An open rack carries 25 silicon wafers through acid baths. Datum, in mm: x = 0 mid-width (positive to the left when facing the machine end), y = 0 machine-end face, z = 0 top face.

- Wafers: 100 across, 0.525 thick, upright, loaded from above; centres at y = 14.55 + 4.7625n. Tops below z = -1.57. Side stops 102.62 to 104.65 apart. Level when stood on y = 0.
- Elevator guides: take a bar 5.97 to 6.35 wide at z = -53.98, within y = 1.57.
- Blade from below: needs x = ±30.17 clear.
- Identical rack inverted on top: pins 2.29 to 2.54 across, up to 3.43 high, at x = 53.65; slots 3.05 to 3.30 wide at x = -53.65; both at y = 4.44 and 138.96.
- Handle bars: 6 high, tops at z = -5, reaching 5.5 into each end.
- Room without pins: 125.48 x 144.02 x 114.30.
- Loads: wafers 2.4 N; handle 15 N; top edges 25 N inward, 80 N down.
- Hydrofluoric, sulfuric and phosphoric acid, ammonia; 160 °C.
- 5,000 a year.

Acid at 160 °C and the ban on crevices that follows from it lead to one piece of unfilled PFA. At 5,000 a year a single-cavity injection mould pays.

Two 45° slopes carry each wafer 35.4 mm off the middle, outside the blade's path, with its top 3 mm below the top face. Twenty-six teeth a side separate the wafers. Pocket floors 103 mm apart stop them sideways at their widest point, and wash slots below let liquid through.

The pockets open upward with draft, so a toothed core can draw out. Drafted flanks would let a lying wafer tip, so each tooth has a narrow level land on one side.

The index bar is 6.05 mm wide at its nose, except in the last 5 mm at each end, where it narrows against sink. It sits 0.8 mm behind the end face, which keeps the gate scar off the platform. Pins of 2.5 mm enter 3.1 mm slots. Handle notches are 7.1 mm high and 6.5 mm deep. Flanges 4.5 mm thick, gussets and a 3.7 mm end web resist the squeeze.

The part in FreeCAD (millimetres):

```python
"""Cassette.

The origin is at mid-width and mid-length, level with the underside of the feet.
The machine end, here called the bar end, is at y = 71.7 and the top face at z = 113:
y here is 71.7 minus the brief's y, z is the brief's z plus 113, and x is the same.
Right and left in the comments are as seen from the other end, the U end: right is positive x.
"""

import FreeCAD as App
import Part
from FreeCAD import Vector
from math import cos, hypot, radians, sin, sqrt, tan

WALL = 4
DRAFT = 0.5
CORNER_R, ROOT_R = 2, 0.8
POCKETS = 25
PITCH = 25.4 * 3 / 16
FIRST_POCKET = 14.55  # from the bar-end face
FLOOR_X, FLOOR_Z, FLOOR_DRAFT = 103 / 2, 58, 1  # the pocket floors begin just below the wafer's centre
FLOOR_W, POCKET_DEPTH, FLANK_ANGLE = 1.5, 11, 4
LAND_X, LAND_Z, LAND_W = 45, 74, 0.3  # level land that carries each wafer on the bar end
LAND_RAMP, LAND_ANGLE = 25, 30  # its run-out and sides
SPAN = (POCKETS - 1) * PITCH
WIDTH, LENGTH, HEIGHT = 125, SPAN + 2 * FIRST_POCKET, 113
TRACK_X = 61.5 / 2
WEB_Y = SPAN / 2 + 4.78
WEB_H, WEB_TOP_X, WEB_LEG_Y = 25, 30, 60
WEB_T, WEB_R = 3.7, 5
WEB_LEG_T = 2.5  # cored from behind
BAR_Z = HEIGHT - 53.98
BAR_W, BAR_R, BAR_SETBACK = 6.05, 0.6, 0.8  # solid index bar with rounded corners
BAR_RELIEF, BAR_RUN_OUT = 25, 5  # its underside rises to the web and to the posts against sink
PIN_X, PIN_Y = 107.29 / 2, 134.52 / 2
PIN_D, PIN_H, PIN_TIP_R, PIN_ROOT_R = 2.5, 3.4, 1, 0.2
PIN_SLOT_W, PIN_SLOT_DEPTH = 3.1, 3.7
PADS, PAD_L, PAD_PITCH, PAD_ANGLE, PAD_R = 3, 32, 39, 80, 1
LEG_Z, SEAT_Z, BAND_Z = 2.5, 20, 82.5
CREASE_Z = 16  # parting line along the inside of the rails
SEAT_T, RIDGE_H, RIDGE_T, RIDGE_CREST = 3.5, 3.5, 3, 1
KNEE_X = 50.2  # where the backs of the teeth meet the slope
SILL_X, SILL_R = 48.5, 0.9  # round lower ends of the wash slots
SILL_FALL = 0.3  # they drain outward
APRON_T, APRON_ROOT_T = 1.3, 3  # the floors run on below the band, between the gussets
GUSSET_T, GUSSET_Z = 1.6, 36
TOOTH_TOP_R, NOSE_FLAT = 4, 0.1
TOOTH_BEVEL, TOOTH_BEVEL_H = 0.35, 0.6  # wider than the pins' play, to lead wafers across in a transfer
LEAD_IN_X = 53.6
LEAD_IN_Z = 70  # from here up the floors open faster than a hand's grip bends them in
BAND_X, FLANGE_T = 56.2, 4.5
TAB_X, TAB_T = 60.5, 3
EDGE_FOOT_X, EDGE_TOP_X, FOOT_R = 49, 51, 3
MOUTH_X = 42.8
SHOULDER_Z = 104
SHOULDER_H, REAR_SHOULDER_X = 1.5, 41.5  # set back from the crests so that the corners don't sink
U_NECK_X, NECK_X = 46, 45.5  # outer faces at the U and bar ends, set in against sink
U_R, U_BOTTOM_Z, ARCH_Z = 40, 46.5, 10
NOTCH_Z, NOTCH_DEPTH = 101, 6.5  # for the cross bars of a carrying handle
NOTCH_H = 7.1
LEAN = tan(radians(DRAFT))
END = LENGTH / 2
BAY = (SPAN + PITCH) / 2
TOOTH_T = PITCH - FLOOR_W
FLOOR_LEAN = tan(radians(FLOOR_DRAFT))
CREST_X, RAIL_X = FLOOR_X - POCKET_DEPTH, TRACK_X + SEAT_T


def seat(x, above=0):
    """Point at x on the slope that carries the wafers, or on a parallel above it."""
    return x, SEAT_Z + x - TRACK_X + above * sqrt(2)


def foot(x, z, above=0, lean=LEAN):
    """Point where the drafted upright face through (x, z) comes down on that slope."""
    return seat(x - (z - seat(x, above)[1]) * lean / (1 - lean), above)


def upright(x, z):
    """Point at z on a face of the well that stands at x where the pocket floors begin."""
    return x + (z - FLOOR_Z) * FLOOR_LEAN, z


def back(z):
    """Point at z on the backs of the teeth; the pockets break through them as wash slots."""
    return FLOOR_X + (z - FLOOR_Z) * (FLOOR_X - KNEE_X) / (FLOOR_Z - KNEE[1]), z


def mouth(z):
    """Point at z on the inner face of a neck."""
    return MOUTH_X + (z - HEIGHT) * LEAN, z


def post(z):
    """Point at z on the inner face of a bar-end post, drafted both ways from the bar."""
    return mouth(BAR_Z)[0] + abs(z - BAR_Z) * LEAN, z


def track(z):
    """Point at z on the side of the opening between the legs."""
    return TRACK_X + (CREASE_Z - z) * LEAN, z


def soffit(x):
    """Point at x on the underside of the flange."""
    return x, HEIGHT - FLANGE_T + (x - EDGE_TOP_X) * LEAN


TOE, KNEE = foot(TRACK_X, CREASE_Z), seat(KNEE_X, -SEAT_T)
BAND_EDGE = (BAND_X, BAND_Z + (BAND_X - back(BAND_Z)[0]) * LEAN)
# Neutral planes: a point, and the direction in which a prism widens
SIDEWAYS = Vector(EDGE_TOP_X, 0, 0), Vector(1, 0, 0)
INWARD = Vector(EDGE_TOP_X, 0, 0), Vector(-1, 0, 0)
UPWARD = Vector(0, 0, BAR_Z), Vector(0, 0, 1)
DOWNWARD = Vector(0, 0, BAR_Z), Vector(0, 0, -1)


def polygon(points):
    """Flat face with the given corners."""
    return Part.Face(Part.makePolygon([*points, points[0]]))


def sliced(solid, point, normal):
    """What lies on the side of a plane to which its normal points."""
    block = Part.makeBox(2 * LENGTH, 2 * LENGTH, 2 * LENGTH, Vector(-LENGTH, -LENGTH, 0))
    placement = App.Placement(point, App.Rotation(Vector(0, 0, 1), normal))
    return solid.common(block.transformed(placement.toMatrix())).Solids[0]


def tapered(outline, height, lean):
    """A convex counter-clockwise (x, y) outline extruded upward, with all its sides leaning in."""
    corners = [Vector(x, y, 0) for x, y in outline]
    solid = polygon(corners).extrude(Vector(0, 0, height))
    for i, corner in enumerate(corners):
        inward = Vector(0, 0, 1).cross(corner - corners[i - 1]).normalize()
        solid = sliced(solid, corner, inward - Vector(0, 0, lean))
    return solid


def prism(outline, y0, y1, widens=None, rounded=None):
    """An (x, z) outline extruded from y0 to y1. widens: neutral plane of the ends' draft; rounded: (corner, radius)."""
    margin = WALL if widens else 0
    section = polygon([Vector(x, y0 - margin, z) for x, z in outline])
    solid = section.extrude(Vector(0, y1 - y0 + 2 * margin, 0))
    if rounded:
        (x, z), radius = rounded
        edges = [e for e in solid.Edges if all(hypot(v.X - x, v.Z - z) < 0.01 for v in e.Vertexes)]
        solid = solid.makeFillet(radius, edges)
    if widens:
        point, direction = widens
        solid = sliced(solid, point + Vector(0, y0, 0), direction * LEAN + Vector(0, 1, 0))
        solid = sliced(solid, point + Vector(0, y1, 0), direction * LEAN - Vector(0, 1, 0))
    return solid


def land():
    """Narrow rib on the flank under a wafer's back, run out to a point at the top."""
    slope = tan(radians(LAND_ANGLE))
    half, length = LAND_W / 2 + TOOTH_T / 2 * slope, LAND_Z - SEAT_Z
    wide = half + length * LEAN / cos(radians(LAND_ANGLE))
    outline = [(-wide, -length), (wide, -length), (half, 0), (0, LAND_RAMP), (-half, 0)]
    rib = tapered(outline, TOOTH_T / 2, slope)
    return rib.rotated(Vector(0, 0, 0), Vector(1, 0, 0), 90).translated(Vector(LAND_X, 0, LAND_Z))


def tooth():
    """One divider between two pockets."""
    s, c = sin(radians(FLANK_ANGLE)), cos(radians(FLANK_ANGLE))
    tilt, drop = radians(FLOOR_DRAFT - DRAFT), FLOOR_Z - SEAT_Z
    waist = App.Placement(Vector(FLOOR_X, 0, FLOOR_Z), App.Rotation(Vector(0, 1, 0), FLOOR_DRAFT - DRAFT))
    apex_x, nose_x = -(TOOTH_T / 2 * c + drop * LEAN) / s, -POCKET_DEPTH - NOSE_FLAT - drop * LEAN

    # Round-nosed upright blade with a bevelled top, which its draft leaves thinner
    half, rise = (WALL - apex_x) * s / c, HEIGHT - SEAT_Z + 1
    wedge = tapered([(apex_x, 0), (WALL, -half), (WALL, half)], rise, LEAN)
    nose_r = (nose_x - apex_x) * s / (1 - s)
    nose = Part.makeCone(nose_r, nose_r - rise * LEAN, rise, Vector(nose_x + nose_r, 0, 0))
    # The nose meets the flanks in this plane
    tangent, rearward = Vector(nose_x + nose_r * (1 - s), 0, 0), Vector(1, 0, -LEAN * s)
    blade = sliced(wedge, tangent, rearward).fuse(sliced(nose, tangent, rearward * -1)).removeSplitter()
    blade = blade.translated(Vector(0, 0, -drop)).transformed(waist.toMatrix())
    top_half = TOOTH_T / 2 - (HEIGHT - FLOOR_Z) * (LEAN + tan(tilt) * s) / c - TOOTH_BEVEL
    for side in (1, -1):
        blade = sliced(blade, Vector(FLOOR_X, side * top_half, HEIGHT),
                       Vector(s / c, -side, -TOOTH_BEVEL / TOOTH_BEVEL_H))

    # Low ridge down the seat
    x, z = seat(SILL_X - SILL_R)
    outline = [(-RIDGE_T / 2, 0), (RIDGE_T / 2, 0), (RIDGE_CREST / 2, RIDGE_H), (-RIDGE_CREST / 2, RIDGE_H)]
    ridge = polygon([Vector(x - h / sqrt(2), y, z + h / sqrt(2)) for y, h in outline])
    ridge = ridge.extrude(Vector(-z / sqrt(2), 0, -z / sqrt(2)))
    solid = blade.fuse(land()).fuse(ridge).removeSplitter()

    # All trimmed to the wall's profile, rounded at the top
    corner = upright(CREST_X, HEIGHT)
    crest = [foot(TRACK_X, CREASE_Z, RIDGE_H), foot(CREST_X, FLOOR_Z, RIDGE_H, FLOOR_LEAN), corner]
    profile = [TOE, *crest, (BAND_X, HEIGHT), back(FLOOR_Z), KNEE]
    solid = solid.common(prism(profile, -PITCH, PITCH, rounded=(corner, TOOTH_TOP_R)))

    # Gusset from its back up to the band
    gusset = [(KNEE_X, GUSSET_Z), BAND_EDGE, (KNEE_X, BAND_Z + WALL)]
    return solid.fuse(prism(gusset, -GUSSET_T / 2, GUSSET_T / 2, INWARD)).removeSplitter()


def flange():
    """Top flange with bevelled corners and a rounded outer edge."""
    solid = Part.makeBox(WIDTH, LENGTH, 2 * FLANGE_T, Vector(0, -END, HEIGHT - 2 * FLANGE_T))
    neutral_z = HEIGHT - FLANGE_T
    solid = sliced(solid, Vector(WIDTH / 2, 0, neutral_z), Vector(-1, 0, -LEAN))
    bevel = Vector(END - WEB_Y, WIDTH / 2 - BAND_X, 0).normalize()
    for side in (1, -1):
        solid = sliced(solid, Vector(WIDTH / 2, side * WEB_Y, neutral_z), Vector(-bevel.x, -side * bevel.y, -LEAN))
    edges = [e for e in solid.Edges if e.CenterOfMass.z > HEIGHT - 0.01 and e.CenterOfMass.x > WIDTH / 2 - 1]
    solid = solid.makeFillet(ROOT_R, edges)
    solid = solid.common(prism([soffit(0), soffit(WIDTH), (WIDTH, HEIGHT), (0, HEIGHT)], -END, END))
    return sliced(solid, Vector(MOUTH_X, 0, HEIGHT), Vector(1, 0, -LEAN))


def pads():
    """Feet under a rail; liquid drains between them."""
    half = PAD_L / 2
    low_half = half - LEG_Z / tan(radians(PAD_ANGLE))
    outline = [(-low_half, 0), (low_half, 0), (half, LEG_Z), (-half, LEG_Z)]
    pad = polygon([Vector(0, y, z) for y, z in outline]).extrude(Vector(RAIL_X, 0, 0))
    edges = [e for e in pad.Edges if e.CenterOfMass.z < 0.01 and abs(e.CenterOfMass.y) > 1]
    pad = pad.makeFillet(PAD_R, edges)
    pad = pad.common(prism([track(0), (RAIL_X - LEG_Z * LEAN, 0), (RAIL_X, LEG_Z), track(LEG_Z)], -END, END))
    return [pad.translated(Vector(0, (i - (PADS - 1) / 2) * PAD_PITCH, 0)) for i in range(PADS)]


def recess(x):
    """Room outside a neck at the bar end; at the U end it is mirrored."""
    solid = prism([(x, 0), (WIDTH, 0), (WIDTH, HEIGHT), (x, HEIGHT)], WEB_Y, END - WALL, SIDEWAYS)
    edges = [e for e in solid.Edges
             if abs(e.CenterOfMass.x - x) < 0.01 and abs(e.CenterOfMass.z - HEIGHT / 2) < 0.01]
    return solid.makeFillet(ROOT_R, edges)


def notch():
    """Room for a handle's cross bar, across the U end."""
    root, depth = NOTCH_DEPTH - END, 2 * NOTCH_DEPTH
    outline = [(root, NOTCH_Z), (root, NOTCH_Z + NOTCH_H),
               (root - depth, NOTCH_Z + NOTCH_H + depth * LEAN), (root - depth, NOTCH_Z - depth * LEAN)]
    solid = polygon([Vector(-WIDTH / 2, y, z) for y, z in outline]).extrude(Vector(WIDTH, 0, 0))
    edges = [e for e in solid.Edges if abs(e.CenterOfMass.y - root) < 0.01 and abs(e.CenterOfMass.x) < 0.01]
    return solid.makeFillet(ROOT_R, edges)


out, top = WIDTH / 2, HEIGHT
origin, along_x, along_y = Vector(0, 0, 0), Vector(1, 0, 0), Vector(0, 1, 0)

# Right half: the outline of the end walls, with the side wall and a flange tab standing proud of it
corner = (EDGE_FOOT_X, LEG_Z)
body = prism([(0, LEG_Z), corner, (EDGE_TOP_X, top), (0, top)], -END, END, rounded=(corner, FOOT_R))
side_wall = [seat(MOUTH_X, -SEAT_T), KNEE, back(BAND_Z), BAND_EDGE, (BAND_X, top), mouth(top)]
body = body.fuse(prism(side_wall, -WEB_Y, WEB_Y, INWARD)).removeSplitter()
tab = [(FLOOR_X, NOTCH_Z), (TAB_X, NOTCH_Z + (TAB_X - FLOOR_X) * LEAN), (TAB_X, top), (FLOOR_X, top)]
body = body.fuse(prism(tab, WEB_Y - TAB_T, WEB_Y, INWARD)).removeSplitter()

# Hollow under the seat, and a recess outside each neck, with which the web's leg is flush
corner = seat(RAIL_X, -SEAT_T)
hollow = [(RAIL_X, 0), corner, seat(out, -SEAT_T), (out, 0)]
body = body.cut(prism(hollow, WALL - END, WEB_LEG_Y, SIDEWAYS, (corner, CORNER_R)))
body = body.cut(recess(NECK_X)).cut(recess(U_NECK_X).mirror(origin, along_y))
body = body.cut(prism([(NECK_X, 0), seat(NECK_X, -SEAT_T), *hollow[2:]], 0, WEB_Y + WEB_T))

# Wafer well, with a shoulder behind each end tooth, and widened behind the U wall
well = [(0, top), (0, CREASE_Z), track(CREASE_Z)]
for x, y0, y1 in ((CREST_X, WALL - END, 0), (REAR_SHOULDER_X, -PITCH, WEB_Y)):
    shoulder = [foot(TRACK_X, CREASE_Z, SHOULDER_H), foot(x, FLOOR_Z, SHOULDER_H, FLOOR_LEAN),
                upright(x, SHOULDER_Z)]
    body = body.cut(prism([*well, *shoulder, mouth(SHOULDER_Z), mouth(top)], y0, y1, UPWARD))
body = body.cut(prism([*well, TOE, foot(MOUTH_X, top), mouth(top)], WALL - END, -WEB_Y, UPWARD))
body = body.fuse([flange(), *pads()]).removeSplitter()

# Apron below the band
apron = [upright(FLOOR_X + APRON_T, FLOOR_Z + APRON_T * FLOOR_LEAN), upright(FLOOR_X + APRON_ROOT_T, BAND_Z + 1)]
body = body.fuse(prism([back(FLOOR_Z), *apron, (FLOOR_X, BAND_Z + 1)], -BAY, BAY)).removeSplitter()

# One long bay, which the teeth divide into pockets and round-ended wash slots
sill_z = seat(SILL_X)[1]
window = [seat(SILL_X), back(sill_z - SILL_FALL), back(FLOOR_Z)]
lead_in = [upright(FLOOR_X, LEAD_IN_Z), (LEAD_IN_X, top)]
body = body.cut(prism([*well, TOE, *window, *lead_in], -BAY, BAY))
fall = Vector(window[1][0] - SILL_X, 0, -SILL_FALL).normalize()
sills = []
for i in range(POCKETS):
    centre = Vector(SILL_X, (i - (POCKETS - 1) / 2) * PITCH, sill_z)
    sills.append(Part.makeCylinder(SILL_R, 2 * WALL, centre - fall * WALL, fall))
body = body.cut(sills)
divider = tooth()
teeth = [divider.translated(Vector(0, (i - POCKETS / 2) * PITCH, 0)) for i in range(POCKETS + 1)]
body = body.fuse(teeth).removeSplitter()
body = body.cut(prism([(0, SHOULDER_Z), mouth(SHOULDER_Z), mouth(top), (0, top)], -END, -SPAN / 2))

# Open bottom, with an arch in the U wall and the track opening under the web
inside = WALL - END + (BAR_Z - CREASE_Z) * LEAN
below_crease = Vector(0, 0, CREASE_Z), Vector(0, 0, -1)
body = body.cut(prism([(0, 0), track(0), track(CREASE_Z), (0, CREASE_Z)], inside, END, below_crease))
for z, y in ((ARCH_Z, -END), (BAR_Z - WEB_H / 2, 0)):
    body = body.cut(prism([(0, 0), track(0), track(z), (0, z)], y, END, rounded=(track(z), ROOT_R)))

# U cut-out, and the gusseted top edge of the web
corner = mouth(U_BOTTOM_Z)
cut_out = [(0, U_BOTTOM_Z), corner, mouth(top), (0, top)]
body = body.cut(prism(cut_out, -END, NOTCH_DEPTH - END, rounded=(corner, U_R)))
corner = (WEB_TOP_X, BAR_Z + WEB_H / 2)
cut_out = [(0, corner[1]), corner, mouth(NOTCH_Z), mouth(top), (0, top)]
body = body.cut(prism(cut_out, WEB_Y, END, DOWNWARD, (corner, WEB_R)))

# The web is set back between the posts, whose end faces are the datum
post_x, web_back = post(BAR_Z)[0], WEB_Y + WEB_T
for z, widens in ((top, UPWARD), (0, DOWNWARD)):
    body = body.cut(prism([(0, BAR_Z), post(BAR_Z), post(z), (0, z)], web_back, END + WALL, widens))
# Its legs are cored from behind where seat, shoulder and neck meet
coring = [(RAIL_X, 0), foot(RAIL_X, 0), post(seat(post_x)[1]), post(0)]
body = body.cut(prism(coring, WEB_LEG_Y + WEB_LEG_T, END, below_crease))

# Index bar
depth = END - BAR_SETBACK - WEB_Y - WEB_T / 2
low = BAR_R - BAR_W - BAR_R * tan(radians(45 + BAR_RELIEF / 2))
bar_y, bar_top = END - BAR_SETBACK, BAR_Z + BAR_W / 2
section = [(0, 0), (-depth, 0), (-depth, low + depth * tan(radians(BAR_RELIEF))), (0, low)]
bar = polygon([Vector(0, bar_y + y, bar_top + z) for y, z in section]).extrude(Vector(MOUTH_X, 0, 0))
edges = [e for e in bar.Edges
         if abs(e.CenterOfMass.y - bar_y) < 0.01 and abs(e.CenterOfMass.x - MOUTH_X / 2) < 0.01]
body = body.fuse(bar.makeFillet(BAR_R, edges)).removeSplitter()
run_out = [(post_x - 2 * BAR_RUN_OUT, BAR_Z - BAR_W), post(BAR_Z - BAR_W), post(BAR_Z)]
body = body.cut(prism(run_out, web_back, END, DOWNWARD))

# Handle notches, and the left half
body = body.cut([notch(), notch().mirror(origin, along_y)])
body = body.fuse(body.mirror(origin, along_x)).removeSplitter()

# Pins on the right flange, open slots in the left one
pins = []
for y in (-PIN_Y, PIN_Y):
    pin = Part.makeCone(PIN_D / 2, PIN_D / 2 - PIN_H * LEAN, PIN_H, Vector(PIN_X, y, top))
    pins.append(pin.makeFillet(PIN_TIP_R, [e for e in pin.Edges if e.CenterOfMass.z > top + PIN_H - 0.1]))
body = body.fuse(pins)
body = body.makeFillet(PIN_ROOT_R, [e for e in body.Edges if abs(e.CenterOfMass.z - top) < 0.1 and e.isClosed()])
slot_r, slot_z = PIN_SLOT_W / 2, top - PIN_SLOT_DEPTH
floor_r = slot_r - PIN_SLOT_DEPTH * LEAN
slot = prism([(-PIN_X - floor_r, slot_z), (-PIN_X + floor_r, slot_z), (-PIN_X + slot_r, top), (-PIN_X - slot_r, top)],
             -END - WALL, -PIN_Y)
slot_end = Part.makeCone(floor_r, slot_r, PIN_SLOT_DEPTH, Vector(-PIN_X, -PIN_Y, slot_z), Vector(0, 0, 1), 180)
slot = slot.fuse(slot_end).removeSplitter()
body = body.cut([slot, slot.mirror(origin, along_y)])

result = body
Part.show(result)
```
